Each leaf of a shed's sliding door is 650 mm wide and clad in two sheets. This one covers the left leaf from its meeting edge (y = 0) to the seam at y = 325; 20,000 a year. Three cross rails, 646 mm long and 14 mm deep, lie against its back, centred 15, 855 and 1631.5 mm above the leaf's foot. Top and bottom rails take screws at y = 30, 75 and 295, the middle one at y = 295. A hanger's 4 mm peg comes through at y = 87 on the top rail, and a handle is bolted at y = 29, 817 and 893 mm up.

At the seam, the other sheet has a hollow bead, 3 mm wide inside from y = 323.5 and 3.5 mm deep from the back plane. The fixed frame passes 7.5 mm in front of that plane. Wind presses on the leaf with 250 N/m².

Between top and bottom rail the leaf spans about 1.6 m, and flat sheet would flap. The meeting edge is therefore folded back into a box about 22 mm wide and 40 mm deep, which works as an upright. It takes half the leaf's wind at roughly 45 MPa, in 0.5 mm steel.

The box's last fold stops 14.5 mm behind the sheet. The rails slide in through that gap, and the free edge backs their ends.

At the seam a lip stands 3 mm forward and enters the bead with at least 1 mm of play each side, so the two sheets slide together lengthwise without screws. It stays well clear of the frame.

The sheet is 1646.5 mm high, roll-formed from galvanised coil and painted. Its ten 4.8 mm holes are punched in the flat.

CAD program (CadQuery, mm):

```python
"""Left inner door sheet.

x runs up from the sheet's mid-height, y from the meeting edge, z forward from the sheet's back.
Heights in the constants are above the ground; the leaf's foot is 83 mm up.
"""

import cadquery as cq

TRIM_T = 0.5
CLEAR_D = 4.8  # holes for ST4.2 tapping screws and M4 bolts
WALL_TOP = 1735
TRACK_H = 40
LIP = 9
LEAF_W, SEAM = 650, 325
SEAM_H = 3.5
STILE_W, STILE_D = 22, 40  # each upright edge of a leaf is folded to a box
DOOR_RAIL_H = 30
DOOR_RAIL_D = 14
SLIDER_H = 21
PEG_AT = 12
HANG = WALL_TOP - TRACK_H + LIP + SLIDER_H / 2
DOOR_RAIL_ZS = (98, HANG)  # the leaf clears the sill as the track sags
LEAF_H, LEAF_MID = HANG - DOOR_RAIL_ZS[0] + DOOR_RAIL_H, (HANG + DOOR_RAIL_ZS[0]) / 2
LEAF_SCREWS, HANGERS = (30, SEAM - 30, SEAM + 30, LEAF_W - 30), (75, LEAF_W - 75)
HANDLE_Z = 938
HANDLE_BOLT = 29
HANDLE_SPAN = 76

STILE = [(STILE_W, -DOOR_RAIL_D - 0.5), (STILE_W, -STILE_D), (TRIM_T, -STILE_D), (TRIM_T, 0)]  # its free edge backs the rails' ends
LOCK_SCREWS = LEAF_SCREWS[1:]  # the handle's bolts hold the lock rail's inner end
HANDLE_BOLTS = [HANDLE_Z + HANDLE_SPAN / 2, HANDLE_Z - HANDLE_SPAN / 2]


def door_holes(zs, ys):
    return [(z - LEAF_MID, y) for y in ys for z in zs]


def door_sheet_holes(screws, hanger):
    lock = [y for y in screws if y in LOCK_SCREWS]
    return door_holes(DOOR_RAIL_ZS, [*screws, hanger]) + door_holes([HANDLE_Z], lock) + door_holes([HANG], [hanger + PEG_AT])


def bends(corners):
    """Picks the edges along x through the given (y, z) corners."""
    places = [cq.Vector(0, y, z) for y, z in corners]
    return lambda edge: any((edge.Center() - p).Length < 0.01 for p in places)


clear = door_sheet_holes(LEAF_SCREWS[:2], HANGERS[0]) + door_holes(HANDLE_BOLTS, [HANDLE_BOLT])

# the two faces of the folded sheet, in (y, z)
t = TRIM_T
line = [*STILE, (SEAM, 0), (SEAM, SEAM_H - t)]
far = [
    (STILE_W + t, -DOOR_RAIL_D - 0.5),
    (STILE_W + t, -STILE_D - t),
    (0, -STILE_D - t),
    (0, t),
    (SEAM - t, t),
    (SEAM - t, SEAM_H - t),
]
inside = [*line[1:4], far[4]]
outside = [*far[1:4], line[4]]

piece = (
    cq.Workplane("YZ")
    .polyline(line + far[::-1])
    .close()
    .extrude(LEAF_H / 2, both=True)
)
piece = piece.edges().filter(bends(inside)).fillet(t)
piece = piece.edges().filter(bends(outside)).fillet(2 * t)

holes = cq.Workplane("XY").pushPoints(clear).circle(CLEAR_D / 2).extrude(2, both=True)

result = piece.cut(holes)
```
